The rear of a cylinder block, a flat face 130 x 70 mm with a 63 mm bore in its middle, has to be closed airtight by a cover that is also the piston's rear stop. Taking that face and the bore's axis as datum, the bore's mouth is bevelled for 1.2 mm and an air port opens in its side from 5.4 mm deep; the piston's urethane ring, 26 to 40 mm across, must land 6 mm deep, while the rod's 10 mm end and its nut, 18.5 mm over the corners, reach up to 2 mm further back, and a flat lock bar, 11.5 x 2.5 mm, leaves a 12 mm hole in the block 39.75 mm to one side of the axis and comes 4 mm out of the face. Air reaches 0.6 MPa and the block 60 °C, a urethane pad is glued over the cover's outside, and the yearly need is 300.

The air pushes the cover off with 0.6 x π/4 x 63² = 1.87 kN, or 470 N on each of four M5 countersunk screws, placed on 84 x 46 mm, outside the bore.

I mill it from 6061 plate as a 6 mm flange of 130 x 70 with a 6 mm plug, whose face is the piston's stop. Two screws pull 935 N at 10.5 mm from the plug's edge, which bends the 70 x 6 mm section to about 23 MPa.

The plug is 62.92 mm, so it centres itself in the bore. Its O-ring groove runs from 1.85 to 4.55 mm deep: past the bevel, and short of the port. A 2 mm cord on a 59.8 mm root is squeezed 20%.

A recess 25 mm wide and 3.5 deep clears the rod's end by 1.5 mm, and the urethane ring still lands on its full width. The lock bar gets a 13 mm through hole, 0.5 mm larger all round than the block's, so that no edge can catch it.

The model, in build123d:

```python
"""End cover."""

from build123d import *

THICK = 70
FIT = 0.04
EDGE = 0.5
SIDES = (-1, 1)
CLEAR = {3: 3.4, 4: 4.5, 5: 5.5, 6: 6.6, 8: 9}
CSINK = 2.24  # ISO 10642 head over thread
BODY_W = 130
ROLLER_W = 14
ROLLER_HUB_W = 15
HUB_W = 76
EAR_GAP = HUB_W - 2 * ROLLER_W
YOKE_W = EAR_GAP + ROLLER_W - ROLLER_HUB_W
BAR_T = 2.5
BAR_Y = YOKE_W / 2 + ROLLER_HUB_W + BAR_T / 2
END_T = 6
BORE = 63
PLUG_L = 6
END_GROOVE_D, END_GROOVE_W, END_GROOVE_Z = 59.8, 2.7, 3.2
END_HOLES = (84, 46)
END_RECESS = 3.5
NUT_ROOM = 25
BAR_WAY = 12
UP = (Align.CENTER, Align.CENTER, Align.MIN)
DOWN = (Align.CENTER, Align.CENTER, Align.MAX)


def corners(across, up):
    return [(a * across / 2, b * up / 2) for a in SIDES for b in SIDES]


def drilled(d, depth):
    Cylinder(d / 2, depth, align=DOWN, mode=Mode.SUBTRACT)


def make_ring(outer, inner, height):
    with BuildPart() as ring:
        Cylinder(outer / 2, height, align=UP)
        Hole(inner / 2)
    return ring.part


with BuildPart() as cover:
    Box(BODY_W, THICK, END_T, align=DOWN)
    Cylinder(BORE / 2 - FIT, PLUG_L, align=UP)
    with Locations((0, 0, END_GROOVE_Z - END_GROOVE_W / 2)):
        add(make_ring(BORE, END_GROOVE_D, END_GROOVE_W), mode=Mode.SUBTRACT)
    with Locations((0, 0, PLUG_L)):
        drilled(NUT_ROOM, END_RECESS)
    with Locations((BAR_Y, 0)):
        Hole(BAR_WAY / 2 + EDGE)
    with Locations(Location((0, 0, -END_T), (180, 0, 0))), Locations(corners(*END_HOLES)):
        CounterSinkHole(CLEAR[5] / 2, 5 * CSINK / 2, counter_sink_angle=90)

result = cover.part
```
